- Holds one end of the bar that a delivery drone's parachute pulls on.
- It stands between a circuit board and the frame's lower plate. Heights are from the board's top face; the plate's underside is at 25 mm.
- The bar is 8 mm in diameter and horizontal, with its axis at 9.5 mm. Its end lies 2 mm beyond the post's vertical axis. An identical post holds the other end, and the pair must keep the bar from sliding out.
- From above, an M3 stud on the post's axis reaches 8 mm below the plate. From below, an M3 screw through the board reaches 4.4 mm up.
- The parachute's can passes 9.5 mm from the post's axis.
- Load: 540 N straight up on the bar, 22 mm inboard of the post's axis, once in an emergency.
- 400 a year.

The pull is upward, so the post can work in compression against the plate, and the stud only has to keep it in place. I saw it from 14 mm 7075 bar, 25 mm long. That leaves 2.5 mm to the can. Less the plate's 3.4 mm screw hole, its end face has 145 mm², so 540 N presses on the plate with 3.7 MPa on average. The bar bends under its load and bears mostly at the mouth of its hole, 7 mm off the post's axis. The face can press but not pull, so its inner part bears and the stud keeps the post from tipping. Taking the 30 mm² that lie more than 3.5 mm inboard of the axis, with their centre at 4.9 mm, they press with 540 × 7 / 4.9 = 770 N, or 26 MPa, and the stud pulls with 770 − 540 = 230 N. That is still little for 7075, and so is 230 / 5 = 46 MPa for the M3 stud.

The cross hole for the bar is 8.1 mm wide and 9.3 mm deep to its shoulder. It runs past the post's axis but stays blind. With one post at each end, the bar is trapped with 0.3 mm of play per side and needs no clip.

An M3 thread runs in from each end along the axis. The stud stops 3.4 mm above the cross hole and the board's screw 1 mm below it, so neither touches the bar. Both threads and the cross hole are drilled in one jig.

CAD program (build123d, mm):

```python
"""Anchor post. The parachute's pull on the bar presses it up against the lower plate."""

from build123d import *

ARM_Z = 268
SOCKET_H = 28
PLATE_T = 2
LOWER_Z = ARM_Z - SOCKET_H / 2 - PLATE_T
ANCHORS = [(50, -92), (53, -124)]
POWER_TOP = 227
ANCHOR_D = 8
ANCHOR_L = 104
ANCHOR_Z = 236.5
ANCHOR_POST_D = 14
X = Vector(1, 0, 0)
Z = Vector(0, 0, 1)
CUT = Mode.SUBTRACT
STANDING = (Align.CENTER, Align.CENTER, Align.MIN)


def boss(d, length, *places, way=Z, mode=Mode.ADD):
    with Locations(*[Plane(p, z_dir=way).location for p in places]):
        Cylinder(d / 2, length, align=STANDING, mode=mode)


def bore(d, length, *places, way=Z):
    boss(d, length, *places, way=way, mode=CUT)


ANCHOR_SEAT = ANCHOR_POST_D / 2 + ANCHOR_L / 2 + 0.3 - ANCHORS[0][0]

r, z = ANCHOR_D / 2 + 0.05, ANCHOR_Z - POWER_TOP
with BuildPart() as post:
    boss(ANCHOR_POST_D, LOWER_Z - POWER_TOP, (0, 0, 0))
    with Locations(Plane((-ANCHOR_POST_D / 2, 0, z), z_dir=X).location):
        Cylinder(r, ANCHOR_SEAT, align=STANDING, mode=CUT)
        with Locations((0, 0, ANCHOR_SEAT)):
            Cone(r, 0, 0.6 * r, align=STANDING, mode=CUT)
    bore(3, LOWER_Z - POWER_TOP, (0, 0, 0))

result = post.part
```
